Purpose: a sleeve round a motor's 36 mm encoder, which also carries two cable receptacles on top. Datum: front end, on the shaft axis.

- Ahead: a 55 mm square shield with a 45.96 spigot, 5 long, and M3 threads on 47 wide × 29 high.
- Behind, at 34: a cover with the same spigot and M3 screws on 40 wide × 44 high, reaching 4.7 in. It closes flat over the end.
- Receptacles: seats 27.5 above the axis, centres at 17 and 28.4 apart. Each has a 19.8 spigot 1 deep, a seal 23.4 across, and four M3 screws on a 19.8 square, reaching 4.5 in. Leads pass down through the middle.
- The receptacles are turned by hand and must earth through their seats. The motor's earth lead is screwed to the shield.
- Joints keep dust out. Body temperature about 100 °C.
- 5,000 pieces a year.

The section is the same from end to end, so I extrude it in 6063-T6, saw it to 34 and bore it 46 right through for both spigots. No casting tool or draft is needed, and the receptacle seats stay flat.

The outside corners are only R1.5. The receptacles' seals reach 25.9 from the middle, and this radius keeps the top flat out to 26. A larger one would let the seal run off the edge.

Two 20 mm openings meet the bore and let the leads in. The wall there gives the inner receptacle screws about 4.9 of thread. Their four holes open into the bore outside the receptacles' seals, so these screws go in with thread lock, which closes the threads to dust. The screws into the shield sit on 47 × 29, low enough to pass under the receptacle screws, and their heads sink 4.2 so that the cover lies flat. The cover's threads are 6 deep. Paint is masked off the seats and both end faces, so that the receptacles and the cover earth through the housing to the shield.

The part in CadQuery (millimetres):

```python
"""Encoder housing: the front end at z = 0, the rear toward +z, the top toward +y."""

import cadquery as cq

FRAME = 55
SHARP_R = 1.5
CASE_AT = 117.5
COVER_AT = 151.5
CASE_L = COVER_AT - CASE_AT
LEAD_IN = 0.5
BREAK = 0.3
M3 = 3
M3_CLEAR = 3.4
HEAD_BORE = 5.8
M3_DRILL = 2.5
SEAT_HOLE = (6.5, 8)
SHORT_HOLE = (6, 7)
CASE_BORE = 46
CASE_SCREWS = (47, 29)
CASE_SINK = 4.2
COVER_SCREWS = (40, 44)
SWIVEL_GAP = 28.4
SEAT_D = 20
SEAT_DEPTH = 10
SEAT_SCREWS = 19.8


def half_section(*points):
    """A turned outline as (radius, z), to be revolved about z."""
    return cq.Workplane("XZ").polyline(points).close()


def chamfered_bore(d, length):
    r = d / 2
    return half_section((0, 0), (r + BREAK, 0), (r, LEAD_IN), (r, length - LEAD_IN), (r + BREAK, length), (0, length))


def blind_hole(d, drill, tapped, drilled):
    """A tapped or reamed hole with its drill's point, from z = 0 down."""
    outline = half_section((0, 0), (d / 2, 0), (d / 2, -tapped), (drill / 2, -tapped), (drill / 2, -drilled), (0, -drilled - 0.3 * drill))
    return outline.revolve(360, (0, 0), (0, 1)).val()


tapped, short = blind_hole(M3, M3_DRILL, *SEAT_HOLE), blind_hole(M3, M3_DRILL, *SHORT_HOLE)
case = (
    cq.Workplane("XY")
    .box(FRAME, FRAME, CASE_L, centered=(True, True, False))
    .edges("|Z")
    .fillet(SHARP_R)
    .cut(chamfered_bore(CASE_BORE, CASE_L).revolve(360, (0, 0), (0, 1)))
)

# Its own screws, sunk under the cover, and the cover's
case = (
    case.faces(">Z")
    .workplane(origin=(0, 0, CASE_L))
    .rarray(*CASE_SCREWS, 2, 2)
    .cboreHole(M3_CLEAR, HEAD_BORE, CASE_SINK)
)
case = case.cut(
    cq.Workplane("XY", origin=(0, 0, CASE_L))
    .rarray(*COVER_SCREWS, 2, 2)
    .eachpoint(lambda loc: short.moved(loc), useLocalCoordinates=True)
)

# Receptacle seats, left bare
top = cq.Plane(origin=(0, FRAME / 2, CASE_L / 2), xDir=(1, 0, 0), normal=(0, 1, 0))
for x in (-SWIVEL_GAP / 2, SWIVEL_GAP / 2):
    seat = cq.Workplane(top).center(x, 0)
    case = case.cut(seat.circle(SEAT_D / 2).extrude(-SEAT_DEPTH))
    case = case.cut(
        seat.rarray(SEAT_SCREWS, SEAT_SCREWS, 2, 2)
        .eachpoint(lambda loc: tapped.moved(loc), useLocalCoordinates=True)
    )

result = case
```
